The headstock of a welding positioner is a box column with a drive in its top. Design the side wall that faces the robot. Datum: floor level under the column's middle; x points to the turning frame; sizes in mm.

- Stands on a sole plate at height 174. Front and back walls end at x = ±170 and height 795.
- Holds one edge of the upright plate that carries the drive: x 125 to 150, height 710 to 990.
- The drive's peak torque is 1,029 N m, shared with the opposite wall 390 away; each wall also carries up to 1,700 N of weight.
- A hood laps the wall's top 20, with M5 screws at x = ±110, height 785. Above 795, its front panel begins at x = 168.
- A junction box needs four M6 threads on 200 × 240 about (20, 530), a 60 cable way at (20, 600) and an M4 earth thread at (20, 480).
- 120 a year.

Torque and weight put about 1,029 / 0.39 + 1,700 = 4.3 kN on this wall, along the upright's 280 mm edge. That is only 1.5 MPa in a 10 mm plate, so thickness is chosen for stiffness, welding and threads: 10 mm takes M6 directly, without nuts inside the column.

S235 cut by laser gives the whole outline and the cable way in one cut. The threads are drilled and tapped in a jig.

Below 795 mm the wall is a plain rectangle, 340 mm wide. Above it, a cheek rises to 990 mm to hold the upright over its full height. The cheek's front edge steps back to x = 160, which leaves 10 mm beside the upright for a weld and 8 mm to the hood's panel. Behind the upright the edge slopes down to x = -20, so the cheek braces the drive against leaning and still fits under the hood.

The part in FreeCAD (millimetres):

```python
"""Head inner wall, drawn flat: y is the height above the floor, and z runs through the thickness."""

import FreeCAD as App
import Part
from FreeCAD import Vector

TUBE_H = 80
BLOCK_H = 56
DECK_T = 4
DECK_Z = BLOCK_H + TUBE_H + DECK_T
PAD_T = 14
SOLE_T = 19
WALL = 10
COLUMN_SHIM = (50, 1)
COLUMN_Z = DECK_Z + PAD_T + COLUMN_SHIM[1] + SOLE_T
HEAD_FACE = -1870
HEAD_L = 340
HEAD_TOP = 795
HEAD_MID = HEAD_FACE - HEAD_L / 2
HOOD_LAP = 20
HOOD_SCREWS = [(s, HEAD_TOP - HOOD_LAP / 2) for s in (-110, 110)]
UPRIGHT_FACE = -1890
UPRIGHT_Z = (710, 990)
BOX_S = 20
BOX_Z = 530
BOX_SCREWS = (200, 240)
BOX_WAY, BOX_WAY_Y, BOX_EARTH_Y = 60, 70, -50  # cable way and earth screw


def grid(a, b, x=0, y=0):
    return [(x + i * a / 2, y + j * b / 2) for i in (-1, 1) for j in (-1, 1)]


def holes(shape, points, d):
    return shape.cut([Part.makeCylinder(d / 2, WALL + 2, Vector(x, y, -1)) for x, y in points])


def outline(points):
    return Part.Face(Part.makePolygon([Vector(x, y, 0) for x, y in points + points[:1]]))


def head_side():
    half, cheek = HEAD_L / 2, UPRIGHT_FACE - HEAD_MID + 10  # the cheek braces the upright under the hood
    side = outline([
        (-half, COLUMN_Z),
        (half, COLUMN_Z),
        (half, HEAD_TOP),
        (cheek, HEAD_TOP),
        (cheek, UPRIGHT_Z[1]),
        (cheek - 35, UPRIGHT_Z[1]),
        (-20, HEAD_TOP),
        (-half, HEAD_TOP),
    ]).extrude(Vector(0, 0, WALL))
    return holes(side, HOOD_SCREWS, 5)


wall = head_side()
wall = holes(wall, grid(*BOX_SCREWS, BOX_S, BOX_Z), 6)
wall = holes(wall, [(BOX_S, BOX_Z + BOX_WAY_Y)], BOX_WAY)
wall = holes(wall, [(BOX_S, BOX_Z + BOX_EARTH_Y)], 4)

result = wall
Part.show(result)
```
